The front of a generator set's engine stands on two upright legs, and this piece joins the foot of each to a rubber mount with an M12 thread and a top face 32 mm across. Measured from the mount's axis, the leg is a channel of 6.35 mm steel, 104 mm wide along the engine and open outward, whose back lies 53 mm inboard; one wall ends 9 mm outboard of the axis and the other 11 mm short of it, the second leg is its mirror image, and the engine's sump begins 84 mm inboard. Each mount carries 175 kg, hence 175 x 9.81 x 2 = 3.4 kN in a 2 g jolt, besides the engine's shaking and some oil; 800 pieces are needed a year.

The mount pushes up in the middle of an open channel, so the sole has to carry this force sideways to the walls. I use a flat plate of S235, laser cut and welded under the leg.

Taken as a beam between the walls, 98 mm apart, it bends with 3,400 x 98 / 4 = 83 N m. Beside the hole 73.5 mm of its depth remain, and with 7.94 mm thickness that gives about 108 MPa. A 4.76 mm plate would see some 300 MPa and yield.

The plate is 116 mm wide and 87 mm deep. It stands 6 mm past the leg on both sides and 8 mm behind its back, which leaves a ledge for the weld and 23 mm to the sump. Its outline is the same on both sides of the middle, so one sole fits either hand of leg. The 13.5 mm hole takes the mount's M12 bolt. The outer corners are cut off beyond the ends of the leg's walls.

The model, in CadQuery:

```python
"""Engine sole."""

import cadquery as cq

FOOT_T = 7.94
FRONT_MOUNT = (-1615, 218)
LEG_PAD_Y = 165
ENGINE_LEG_W = 104

CLEARANCE = {2.9: 3.4, 4: 4.5, 4.2: 5, 5: 5.5, 6: 6.6, 8: 9, 10: 11, 12: 13.5}

half = [
    (ENGINE_LEG_W / 2 + 6, FRONT_MOUNT[1] - LEG_PAD_Y + 8),
    (ENGINE_LEG_W / 2 + 6, -14),
    (20, -26),
]

result = (
    cq.Workplane("XY")
    .polyline(half + [(-x, y) for x, y in reversed(half)])
    .close()
    .extrude(FOOT_T)
    .edges("|Z")
    .fillet(6)
    .faces(">Z")
    .workplane(origin=(0, 0, 0))
    .hole(CLEARANCE[12])
)
```
